The operator of a vacuum oven clamps its door by hand with four of these wheels, each a nut on its own swing bolt.

- **Bolt:** M16 × 2. Its end stands 25 in front of the door's clamping face when tight.
- **Thrust bearing:** needles between two races, held together by a cap; bore 20, outside 35, 8 thick. It lies on the clamping face, round the bolt, and must stay on the wheel when the bolt swings away. Only the bearing may press on the door.
- **Load:** about 3 kN along the bolt, from at most 100 N of hand force. Thread and bearing together take about 2.1 N·mm of torque for each newton of clamping.
- **Travel:** three turns to undo.
- **Room:** a raised panel on the door begins 111 from the bolt's axis. At the two lower wheels, a corner of the door's carriage lies 82 from it. Fingers must fit behind the grip.
- Indoors, up to 60 °C, handled every batch.
- 100 a year; tooling is limited to jigs and simple patterns or dies.

For 3 kN the wheel needs 3,000 × 2.1 = 6.3 N·m, so 100 N must act at 63. The hand pulls at the middle of the rim, which a diameter of 130 puts at only 57.5: 100 N gives 5.75 N·m and clamps 2.7 kN, 9% too little. The diameter is therefore 142, which puts the grip at 63.5 and clamps 3 kN. At the lower wheels that leaves 11 to the carriage, so a hand must take the rim from above there. Cast iron in sand suits 100 a year from one simple pattern, and chrome keeps the grip clean.

Rim and three spokes are oval and share one middle plane, where the mould parts. The hub, about 33 across, tapers by 2° both ways from there, so everything draws from the sand. The rim's back stands 17.5 off the door, for fingers.

The hub's lower end is turned in one chucking with the thread, so that the bearing sits square to the bolt. A spigot of 20.02 is pressed into the bearing's upper race and keeps it on the wheel. It ends 0.5 short of the door, so the force goes through a shoulder of 28: 3,000 / 302 mm² = 10 MPa.

A spigot of 20.02 over its whole length grips both races, so the bearing can't roll and its lower race slides on the door. At a friction of 0.15 and a mean radius of 13.75 that adds 2.1 N·mm for each newton, and doubles the torque: 100 N at the rim, or 6.35 N·m, then clamps only 1.5 kN, not 3. The spigot is therefore turned down to 19.5 from its end to 2 below the shoulder, so that it grips the upper race alone; the cap holds the rest.

The thread runs to 28 from the door, 3 past the bolt's end. The hole is blind, which leaves the crown closed.

CAD program (CadQuery, mm):

```python
"""Handwheel."""

import math
import cadquery as cq

COARSE = {3: 0.5, 4: 0.7, 5: 0.8, 6: 1, 8: 1.25, 10: 1.5, 16: 2}
EDGE, DRILL_POINT = 0.5, math.tan(math.radians(20)) / 2  # a broken edge; the height of a 140 degree point, in diameters
BOLT_D = 16
WHEEL_D = 142
WHEEL_RIM = (15, 19)
WHEEL_Z = 27
HUB_D = 33
HUB_L = 39
HUB_THREAD = 28
SPOKE = (16, 11)
THRUST_T = 8
THRUST_BORE = 20
THRUST_GRIP = 0.02
GRIP_L, RELIEF_D = 2, 19.5  # the spigot grips the upper race alone, and is clear of the lower one
SPIGOT_Z = 0.5
NECK_D = 28
NECK_Z = 15
SPOKES, SPOKE_FILLET, HUB_BLEND, WHEEL_DRAFT = (0, 120, 240), 3, 300, math.tan(math.radians(2))


def turn(profile):
    """Revolves a closed profile of (diameter, height) pairs."""
    return cq.Workplane("XZ").polyline([(d / 2, z) for d, z in profile]).close().revolve(360, (0, 0, 0), (0, 1, 0))


def wheel_casting(foot, crown):
    """An oval rim on three oval spokes, and a hub that is drafted both ways from their middle."""
    rim_r = (WHEEL_D - WHEEL_RIM[0]) / 2
    slant = math.hypot(1, WHEEL_DRAFT)
    blend_z = HUB_BLEND * WHEEL_DRAFT / slant  # half the height of the blend

    def hub(z):
        return HUB_D / 2 - abs(z - WHEEL_Z) * WHEEL_DRAFT, z

    piece = (
        cq.Workplane("YZ")
        .moveTo(0, foot)
        .lineTo(*hub(foot))
        .lineTo(*hub(WHEEL_Z - blend_z))
        .threePointArc((HUB_D / 2 - HUB_BLEND * (slant - 1), WHEEL_Z), hub(WHEEL_Z + blend_z))
        .lineTo(*hub(crown))
        .lineTo(0, crown)
        .close()
        .moveTo(rim_r, WHEEL_Z)
        .ellipse(WHEEL_RIM[0] / 2, WHEEL_RIM[1] / 2)
        .revolve(360, (0, 0, 0), (0, 1, 0))
    )
    for angle in SPOKES:
        c, s = math.cos(math.radians(angle)), math.sin(math.radians(angle))
        plane = cq.Plane(origin=(0, 0, WHEEL_Z), xDir=(-s, c, 0), normal=(c, s, 0))
        piece = piece.union(cq.Workplane(plane).ellipse(SPOKE[0] / 2, SPOKE[1] / 2).extrude(rim_r))
    return piece.edges("%BSPLINE").fillet(SPOKE_FILLET)


spigot = THRUST_BORE + THRUST_GRIP
neck = turn([(RELIEF_D - 2 * EDGE, SPIGOT_Z), (RELIEF_D, SPIGOT_Z + EDGE), (RELIEF_D, THRUST_T - GRIP_L), (spigot, THRUST_T - GRIP_L),
    (spigot, THRUST_T), (NECK_D, THRUST_T), (NECK_D, NECK_Z), (HUB_D, NECK_Z), (HUB_D, SPIGOT_Z)])

# a tapped hole: the thread, and the core hole that runs on for two pitches
pitch = COARSE[BOLT_D]
core = BOLT_D - pitch
bottom = HUB_THREAD + 2 * pitch
socket = turn([(0, 0), (BOLT_D, 0), (BOLT_D, HUB_THREAD), (core, HUB_THREAD), (core, bottom), (0, bottom + core * DRILL_POINT)])

result = wheel_casting(SPIGOT_Z, HUB_L).cut(neck).cut(socket)
```
